- Carries the arc runner of a rotating-arc breaker pole and leads its current down to an arcing contact, which feeds the blow coil.
- Datum: the pot's floor, heights upward.
- Runner: a tungsten-copper ring, 48 mm across. Its underside is at 46 mm, with a recess 43 mm wide and 2.5 mm deep.
- Arcing contact: a rim of 36.04 mm, from 9 to 12 mm up, must sit tight in this part and pass the current. Its fingers and their garter spring, 35.4 mm across, must move freely above.
- Coil round this part: bore 40 mm, from 9 to 36 mm up.
- Epoxy is later cast round coil and core up to 43 mm. The mould's cup seals on this part and draws off upward, so nothing above the resin may be wider than the sealing face.
- Current: 20 kA for 15 ms, in SF6.
- 3,600 a year.

One sleeve joins runner, coil and arcing contact, and also serves as the mould's seal.

It is a tube, 40 mm outside to fit the coil and 36 mm inside. The bore grips the arcing contact's rim and leaves 0.3 mm round the garter spring.

Copper isn't needed. The wall has π/4 × (40² − 36²) ≈ 239 mm², so 20 kA for 15 ms warms steel by 84² × 2×10⁻⁴ × 0.015 / 3.7×10⁻³ ≈ 6 K. Nickel plating keeps the pressed seat conducting and takes the braze.

Above the coil the outside flares to a head of 48 mm, which starts at 42 mm, just under the resin's surface. The cup seals on it, and as the runner is no wider, the cup draws off freely and no resin reaches the fingers.

A spigot of 42.9 mm, 2.5 mm high, centres the runner and leaves 0.05 mm all round for braze.

All of it is round, so it is turned and bored from steel tube.

The model, in build123d:

```python
"""Arc core. Carries the runner and leads its current to the coil's inner end. It shrouds the arcing contact's fingers, and the mould seals on its head: nothing over the resin is wider."""

from build123d import *

RUNNER, RUNNER_SEAT, RUNNER_Z = (48, 20), 43, (46, 48.5, 53)
COIL_Z = (9, 36)
CORE = (40, 36)
CORE_TOP = 43


def outline(points, radius=0):
    """A polygon with rounded corners; a point's third number is its own radius."""
    with BuildSketch() as sketch:
        Polygon(*[p[:2] for p in points], align=None)
        for p in points:
            if r := (p[2] if len(p) > 2 else radius):
                fillet(sketch.vertices().sort_by_distance((*p[:2], 0))[0], r)
    return sketch.sketch


def turned(profile, mode=Mode.ADD):
    """Revolves (radius, z) points about z."""
    revolve(Plane.XZ * outline(profile), Axis.Z, mode=mode)


CORE_FLARE = [(CORE[0] / 2, COIL_Z[1] + 1), (RUNNER[0] / 2, CORE_TOP - 1)]

with BuildPart() as core:
    (r, bore), seat, (shoulder, top, _) = (d / 2 for d in CORE), RUNNER_SEAT / 2 - 0.05, RUNNER_Z
    turned([(bore, COIL_Z[0]), (r, COIL_Z[0]), *CORE_FLARE, (RUNNER[0] / 2, shoulder), (seat, shoulder), (seat, top), (bore, top)])

result = core.part
```
